- Closes the gearbox in a robot's elbow and carries the rolling forearm. 1,500 a year.
- Datum: the forearm axis at the joint face; x forward, then (y, z), in mm.
- Gearbox rim: y −68 to 118, z −82 to 86. M6 threads at (−50, −62), (−50, 66), (28, 76), (100, 66), (100, −62), (28, −72); 5 mm dowels at (−20, −73), (62, 75).
- Forearm bearing: 100 outside, x = 30 to 43, clamped by a retainer with a 100 mm spigot and eight M4 on 112.
- Ring gear: 113.4 across, x = 6 to 18.
- Gear shaft at (59.43, −19.34): bearing 22 x 7, x = 20 to 27, with 0.3 of float.
- A bolt head turns at (62.4, 31.8), up to x = 0.
- A flat bracket passes at y = −67, z 18 to 52.
- Bending 612 N m, in an overrun up to 3,200; twist 80. Oil inside.

The nose is a lid that also holds two bearings, and their distance decides how the gears mesh. Both seats are therefore bored in one casting, and two dowels place it on the gearbox.

A356, sand cast round one core and treated to T6, suits the hollow form and the volume. The flange follows the gearbox's rim and is about 10 mm thick. From it a tapered boss leads to the front face at x = 45, where it is 127 mm across. That leaves nearly 14 mm round the 100 mm bearing seat, enough for M6 threads with 3 mm of wall inside them and nearly 5 mm outside. The seat is 15 mm deep, 13 for the bearing and 2 for the retainer's spigot.

A 118 mm bore clears the ring gear by 2.3 mm. The small bearing's seat is 0.3 mm deeper than the bearing needs, for the float. A shallow pocket clears the bolt head, and a flat on the rim clears the bracket by 0.5 mm.

In an overrun the three screws on one side hold against the opposite rim, about 0.145 m away, and each see 3,200 / (3 x 0.145) = 7.4 kN. An M6 of class 8.8 stands 11.6 kN.

The retainer's screws carry that overrun too. The bearing tips about the far edge of its seat, from which the screws lie in pairs at 102, 71 and 29 mm, and the worst two each see 3,200 x 0.102 / (2 x (0.102² + 0.071² + 0.029²)) = 10 kN. The brief's M4 stands 5.1 kN in class 8.8, enough only for the 1.9 kN of the usual 612 N m, and 8.5 kN in class 12.9. These eight threads are therefore M6, 12 mm deep, for screws of class 12.9, which stand 19.5 kN. The 11 mm that they engage in the casting shear at about 135 mm² x 140 MPa = 19 kN. One hole ends 2 mm above the small bearing's pocket, so they go no deeper.

The retainer's designer is asked to follow: eight 6.6 mm holes on the same 112 mm circle, with 11 mm counterbores that leave 5 mm under the heads, for M6 x 16 screws. They are tightened to 10 N m, as for class 8.8, to spare the retainer's aluminium.

CAD program (CadQuery, mm):

```python
"""The nose; J4 is the forearm's axis. The brief's datum lies at (160, 0, 100) here, and the axes point the same way."""

import math
import cadquery as cq

J4_OFFSET = 100
DRAFT = 1.5
LEAN = math.tan(math.radians(DRAFT))
STOCK = 3  # on the machined faces of castings
LEAD_IN = 0.5
DOWEL_SLIP = 0.02  # a dowel is pressed into one piece; the pieces that slide over it take the oversize reamer
END_PLAY = 0.3  # of a shaft that floats between two deep-groove bearings
PITCH = {6: 1.0}
CLEARANCE = {6: 6.6}


def polar(radius, angle):
    return radius * math.cos(math.radians(angle)), radius * math.sin(math.radians(angle))


def centres(a, b):
    (module, count_a), (_, count_b) = a, b
    return module * (count_a + count_b) / 2


def heading(a, b):
    return math.degrees(math.atan2(b[1] - a[1], b[0] - a[0]))


def beyond(a, distance, angle):
    return tuple(u + v for u, v in zip(a, polar(distance, angle)))


def meeting(a, to_a, b, to_b, side):
    """The shaft that lies at these distances from two others."""
    span = math.dist(a, b)
    return beyond(a, to_a, heading(a, b) + side * math.degrees(math.acos((to_a**2 + span**2 - to_b**2) / (2 * to_a * span))))


# teeth: (module, count)
J4_PINION_TEETH, J4_WHEEL_TEETH = (0.8, 16), (0.8, 112)
J4_SHAFT_TEETH, J4_RING_TEETH = (1, 13), (1, 112)
ELBOW_PARTING = -36
NOSE_JOINT = 160
NOSE_FACE = 205
GEARBOX_Y, GEARBOX_Z, GEARBOX_CORNER = (-68, 118), (18, 186), 30
J4_AXIS = (0, J4_OFFSET)
J4_MOTOR_AT = beyond(J4_AXIS, 70, 27)
J4_SHAFT_AT = meeting(J4_AXIS, centres(J4_SHAFT_TEETH, J4_RING_TEETH), J4_MOTOR_AT, centres(J4_PINION_TEETH, J4_WHEEL_TEETH), -1)
J4_BEARING_AT = 190
NOSE_BOLTS, NOSE_DOWELS = ((-50, 38), (-50, 166), (28, 176), (100, 166), (100, 38), (28, 28)), ((-20, 27), (62, 175))
J4_RETAINER_SCREWS = [beyond(J4_AXIS, 112 / 2, 22.5 + 45 * k) for k in range(8)]  # they hold an overrun; one ends 2 mm above the compound shaft's bearing pocket


def revolved(at, points):
    """The solid of an outline of (diameter, x), around an axis along X that passes through (y, z)."""
    return (
        cq.Workplane("XY", origin=(0, *at))
        .polyline([(x, d / 2) for d, x in points])
        .close()
        .revolve(360, (0, 0, 0), (1, 0, 0))
    )


def boss(at, d, height, draft=2 * DRAFT):
    """A cast boss that is d across at its top."""
    base, top = NOSE_JOINT, NOSE_JOINT + height
    return revolved(at, [(0, base), (d + 2 * height * math.tan(math.radians(draft)), base), (d, top), (0, top)])


def blended(body, addition, radius):
    """Adds a boss and fillets the edges where the two surfaces meet."""
    skins = [shape.val().Shells()[0] for shape in (body, addition)]

    def on_both(edge):
        middle = cq.Vertex.makeVertex(*edge.positionAt(0.5).toTuple())
        return all(middle.distance(skin) < 1e-3 for skin in skins)

    return body.union(addition).edges().filter(on_both).fillet(radius)


def gearbox_section():
    """A rounded section that is widest at the parting."""
    (y0, y1), (z0, z1) = GEARBOX_Y, GEARBOX_Z
    low, high = LEAN * (ELBOW_PARTING - y0), LEAN * (y1 - ELBOW_PARTING)
    points = [
        (ELBOW_PARTING, z0),
        (y1, z0 + high),
        (y1, z1 - high),
        (ELBOW_PARTING, z1),
        (y0, z1 - low),
        (y0, z0 + low),
        (ELBOW_PARTING, z0),
    ]
    return cq.Sketch().polygon(points).vertices("<X or >X").fillet(GEARBOX_CORNER)


def nose_skin():
    skin = cq.Workplane("YZ", origin=(NOSE_JOINT, 0, 0)).placeSketch(gearbox_section()).extrude(10, taper=DRAFT)
    skin = blended(skin, boss(J4_AXIS, 127, NOSE_FACE + STOCK - NOSE_JOINT, 4), 4)
    return blended(skin, boss(J4_SHAFT_AT, 34, 33), 3)


def nose_core():
    points = [(0, -12), (110, -12), (112.6, 0), (113, STOCK), (111, 23), (87, 23), (85, 49), (83, 61), (0, 61)]
    return revolved(J4_AXIS, [(d, NOSE_JOINT - STOCK + x) for d, x in points])


def make_j4_nose():
    nose = nose_skin().cut(nose_core())

    # room for the ring gear
    nose = nose.cut(revolved(J4_AXIS, [(0, NOSE_JOINT), (118, NOSE_JOINT), (118, NOSE_JOINT + 23), (0, NOSE_JOINT + 23)]))

    # compound shaft bearing
    pocket = [(0, 0), (23, 0), (23, 19), (22, 19), (22, 27 + END_PLAY), (15, 27 + END_PLAY), (15, 28), (0, 28)]
    nose = nose.cut(revolved(J4_SHAFT_AT, [(d, NOSE_JOINT + x) for d, x in pocket]))

    # room for the draw bolt
    drilled = [(0, 0), (12, 0), (12, 2), (0, 2 + 0.182 * 12)]
    nose = nose.cut(revolved(J4_MOTOR_AT, [(d, NOSE_JOINT + x) for d, x in drilled]))

    # front face, closed with liquid gasket
    nose = nose.cut(revolved(J4_AXIS, [(0, NOSE_FACE), (134, NOSE_FACE), (134, NOSE_FACE + 4), (0, NOSE_FACE + 4)]))

    # J4 bearing seat
    seat = [
        (0, NOSE_FACE),
        (100 + 2 * LEAD_IN, NOSE_FACE),
        (100, NOSE_FACE - LEAD_IN),
        (100, J4_BEARING_AT),
        (92, J4_BEARING_AT),
        (92, NOSE_FACE - 24),
        (0, NOSE_FACE - 24),
    ]
    nose = nose.cut(revolved(J4_AXIS, seat))

    # room for the loop bracket
    room = (
        cq.Workplane("XY", origin=(NOSE_JOINT - 0.5, GEARBOX_Y[0] - 14, 110))
        .box(11.5, 15.5, 50, centered=False)
        .edges("|X")
        .fillet(13 / 2)
    )
    nose = nose.cut(room)

    # retainer screws
    drill = 6 - PITCH[6]
    depth = 12 + 2 * PITCH[6]
    tapped = [(0, 0), (6, 0), (6, 12), (drill, 12), (drill, depth), (0, depth + 0.182 * drill)]
    for at in J4_RETAINER_SCREWS:
        nose = nose.cut(revolved(at, [(d, NOSE_FACE - x) for d, x in tapped]))

    # nose bolts, and dowels through the nose's flange
    return (
        nose.copyWorkplane(cq.Workplane("YZ", origin=(NOSE_JOINT + 11, 0, 0)))
        .pushPoints(NOSE_BOLTS)
        .cboreHole(CLEARANCE[6], 12, 3)
        .pushPoints(NOSE_DOWELS)
        .hole(5 + DOWEL_SLIP)
    )


result = make_j4_nose()
```
